- The removable front of a driverless truck's body, 300 a year. It should look finished, take a 300 N kick, and cost little in tooling.
- Datum: y = 0 at the mast's front, forward negative; x from the centreline; heights from the floor.
- Side panels: outer faces at x ±357 at y -25, running 3° inward forward. Each has M6 nuts at y -243, -127 and -56, heights 470, 690 and 900. They are steel and may stay visible behind the cover.
- One more M6 thread at the front: x 110, y -353, height 183.
- A sill at height 150 carries charging contacts, x -169 to -41, y -354 to -302, their top at height 160. The dock needs 200 mm of free height over them, open to the front.
- A deck slopes 7° down to the front, its top at height 1,047 at y -25. Its controls reach to x -307 and must stay free.
- It holds a touchscreen: body 230 x 150 mm, bezel 240 x 160 mm, read by people standing.
- Behind the contacts, the drive plate's front edge is at y -278, heights 329 to 349. The battery on it reaches to y -255, and the battery's handle to y -293 at heights 551 to 567.

At 300 a year, an injection tool this large would cost too much. The cover is vacuum formed in ABS, drilled, and trimmed on a router. One mould half then suffices, but the shape must release from it. The sides therefore run in by 3°, the roof slopes 7°, and the main corners have 32 mm radii so that the sheet thins less. It still thins by half, as some 0.7 m² of sheet is drawn over 1.5 m² of mould. The 3 mm wall in the model therefore needs 6 mm sheet, which leaves 2.8 mm on average; 3 mm sheet would leave 1.4 mm.

The upper corners are cut by facets, turned 28° and leaned back 19°. The left one holds the screen, about 930 mm up and facing a standing person. Its opening is 232 x 152 mm, and the bezel covers the edge.

A tapered pocket with a roof at 380 mm leaves 220 mm over the contacts. The deck's controls come through an opening in the roof, and the sides are cut back to show the steel panels. The opening's slanted edge passes the key switch by 4.4 mm; 3.5 mm further in, it would leave only 0.9 mm, less than the cover's 1 mm play on its screws.

Seven 12 mm holes take steel sleeves, so that screws can't crush the plastic. The wall will vary, so the sleeves' length must be set by the wall measured at the holes of the first covers. The sleeves' 8 mm bore leaves an M6 screw 1 mm all round to find its thread. A tight screw holds its sleeve still, so the sheet itself takes the heat growth: 30 K x 0.00008 more than steel is 0.24%, or about 5 MPa at 2,200 MPa stiffness, which ABS bears, though it may bow a little between screws. The kick is to be tested.

The model, in build123d:

```python
"""Front cover."""

import functools
import math
from build123d import *

BODY_HALF, COVER_BACK, COVER_FOOT, COVER_TOP = 360, -25, 152, 1050
COVER_WALL = 3
DRAFT, TOP_SLOPE = 3, 7
NOSE = [(-360, 100), (-330, 660), (-215, 1100)]
CREASE = (330, -158, 825)
FACET_YAW, FACET_LEAN, SHOULDER_LEAN = 28, 19, 42
NOSE_R, CREASE_R, CORNER_R, BROW_R = 700, 80, 32, 16
POCKET_X, POCKET_BACK, POCKET_TOP, POCKET_R, POCKET_LIP = (-235, 65), -286, 380, 25, 10
SIDE_EDGE = [(0, 930, 500), (-105, 620, 900), (-260, 375, 100), (-260, 100)]  # along the cheek from the cover's back, height, radius
DECK_OPENING = [(312, -15), (312, -48, 10), (30, -196, 20)]  # passes the key switch by more than the cover's play on its screws
COVER_SCREWS = [(-218, 470), (-102, 690), (-31, 900)]
FRONT_SCREW = (110, 183)
SLEEVE_D = 12
SCREEN_AT = (122, 108)
SCREEN_BODY = (230, 150)
SIDES = (-1, 1)
DOWN = (Align.CENTER, Align.CENTER, Align.MAX)


def sin(a): return math.sin(math.radians(a))


def cos(a): return math.cos(math.radians(a))


def tan(a): return math.tan(math.radians(a))


def both_sides(points): return [*points, *[(-p[0], *p[1:]) for p in reversed(points)]]


def outline(corners):
    """A flat face through corners (x, y) or (x, y, radius)."""
    area = sum(a[0] * b[1] - b[0] * a[1] for a, b in zip(corners, [*corners[1:], corners[0]]))
    with BuildSketch(mode=Mode.PRIVATE) as face:
        Polygon(*[c[:2] for c in corners[::1 if area > 0 else -1]], align=None)
        for x, y, radius in (c for c in corners if len(c) > 2 and c[2]):
            fillet(face.vertices().sort_by_distance((x, y, 0))[0], radius)
    return face.sketch


def bore(d, depth, *mouths):
    """Flat-ended holes in the part that is being built; each mouth's +z points out of the wall."""
    with Locations(*mouths):
        Cylinder(d / 2, depth, align=DOWN, mode=Mode.SUBTRACT)


def creases(part, test):
    """The sharp edges of part that pass the test."""
    found = []
    for edge in filter(test, part.edges()):
        faces = [f for f in part.faces() if any(edge.is_same(e) for e in f.edges())]
        if len(faces) == 2 and faces[0].normal_at(edge @ 0.5).get_angle(faces[1].normal_at(edge @ 0.5)) > 1:
            found.append(edge)
    return found


def cheek(side, inset):
    """The drafted side of the body, inset from the cover's outside: x runs along it, y up, z outward."""
    return Plane((side * BODY_HALF, COVER_BACK, 0), x_dir=(sin(DRAFT), side * cos(DRAFT), 0), z_dir=(side * cos(DRAFT), -sin(DRAFT), 0)).offset(-inset)


def on_cheek(side, inset, along, z):
    return cheek(side, inset).location * Pos(side * along, z)


def cheek_x(y, inset):
    return BODY_HALF - inset / cos(DRAFT) + (y - COVER_BACK) * tan(DRAFT)


def roof(inset):
    return Plane((0, COVER_BACK, COVER_TOP), x_dir=(1, 0, 0), z_dir=(0, -sin(TOP_SLOPE), cos(TOP_SLOPE))).offset(-inset)


FACET = Plane((-CREASE[0], *CREASE[1:]), x_dir=(cos(FACET_YAW), -sin(FACET_YAW), 0), z_dir=(-sin(FACET_YAW) * cos(FACET_LEAN), -cos(FACET_YAW) * cos(FACET_LEAN), sin(FACET_LEAN)))
SCREEN = FACET.location * Pos(*SCREEN_AT)
NOSE_LEAN = math.degrees(math.atan2(NOSE[1][0] - NOSE[0][0], NOSE[1][1] - NOSE[0][1]))
FRONT_FIXING = Plane((FRONT_SCREW[0], NOSE[0][0] + (FRONT_SCREW[1] - NOSE[0][1]) * tan(NOSE_LEAN), FRONT_SCREW[1]), x_dir=(1, 0, 0), z_dir=(0, -cos(NOSE_LEAN), sin(NOSE_LEAN))).location


@functools.cache
def cover_body(inset):
    """The cover as a solid, inset from its outside; it runs on past the back and the foot."""
    with BuildPart() as body:
        with BuildSketch(Plane.YZ):
            add(outline([NOSE[0], (*NOSE[1], NOSE_R), NOSE[2], (200, NOSE[2][1]), (200, NOSE[0][1])]))
            if inset:
                offset(amount=-inset, kind=Kind.INTERSECTION)
        extrude(amount=400, both=True)
        with BuildSketch():
            add(outline(both_sides([(cheek_x(y, inset), y) for y in (-400, 40)])))
        extrude(amount=1200, mode=Mode.INTERSECT)
        for side in SIDES:  # screen facet and shoulder
            out = Vector(side * sin(FACET_YAW), -cos(FACET_YAW), 0)
            with BuildSketch(Plane((side * CREASE[0], *CREASE[1:]), x_dir=out, z_dir=out.cross(Vector(0, 0, 1)))):
                add(outline([(0, 0, CREASE_R), (400 * tan(SHOULDER_LEAN), -400), (600, -400), (600, 400), (-400 * tan(FACET_LEAN), 400)]))
                if inset:
                    offset(amount=inset, kind=Kind.INTERSECTION)
            extrude(amount=600, both=True, mode=Mode.SUBTRACT)
        fillet(creases(body.part, lambda e: e.center().Y < -20 and 110 < e.center().Z < 1095), CORNER_R - inset)
        split(bisect_by=roof(inset), keep=Keep.BOTTOM)
        fillet(creases(body.part, lambda e: e.center().Z > 1000 and e.center().Y < 39), BROW_R - inset)
        with BuildPart(mode=Mode.SUBTRACT) as pocket:
            with BuildSketch():
                add(outline([(POCKET_X[0] - 14, -390), (POCKET_X[1] + 14, -390), (POCKET_X[1] - 30, POCKET_BACK), (POCKET_X[0] + 30, POCKET_BACK)]))
                if inset:
                    offset(amount=inset, kind=Kind.INTERSECTION)
            extrude(amount=500)
            split(bisect_by=Plane((0, POCKET_BACK, POCKET_TOP), x_dir=(1, 0, 0), z_dir=(0, sin(8), cos(8))).offset(inset), keep=Keep.BOTTOM)
            fillet(pocket.edges().filter_by(lambda e: e.center().Z > 50 and e.center().Y > -370), POCKET_R + inset)
        fillet(creases(body.part, lambda e: e.center().Y < -300 and 105 < e.center().Z < 450), POCKET_LIP - inset)
    return body.part


SCREEN_OPENING, SIDE_CUT_DEEP, DECK_CUT_DEEP = (SCREEN_BODY[0] + 2, SCREEN_BODY[1] + 2, 5), 8, 32


def side_cut(side): return outline([(side * a, *rest) for a, *rest in [(0, COVER_TOP + 10), *SIDE_EDGE, (30, SIDE_EDGE[-1][1]), (30, COVER_TOP + 10)]])


def deck_cut(): return outline(both_sides(DECK_OPENING))


with BuildPart() as cover:
    add(cover_body(0))
    add(cover_body(COVER_WALL), mode=Mode.SUBTRACT)
    split(bisect_by=Plane.XY.offset(COVER_FOOT))
    split(bisect_by=Plane.XZ.offset(-COVER_BACK))
    for side in SIDES:
        with BuildSketch(cheek(side, 0)):
            add(side_cut(side))
        extrude(amount=SIDE_CUT_DEEP, both=True, mode=Mode.SUBTRACT)
        bore(SLEEVE_D, COVER_WALL + 1, *[on_cheek(side, -0.5, *p) for p in COVER_SCREWS])
    with BuildSketch(Plane.XY.offset(COVER_TOP)):
        add(deck_cut())
    extrude(amount=-DECK_CUT_DEEP, mode=Mode.SUBTRACT)
    with BuildSketch(Plane(SCREEN)):
        RectangleRounded(*SCREEN_OPENING)
    extrude(amount=2 * COVER_WALL, both=True, mode=Mode.SUBTRACT)
    bore(SLEEVE_D, COVER_WALL + 1, FRONT_FIXING * Pos(0, 0, 0.5))

result = cover.part
```
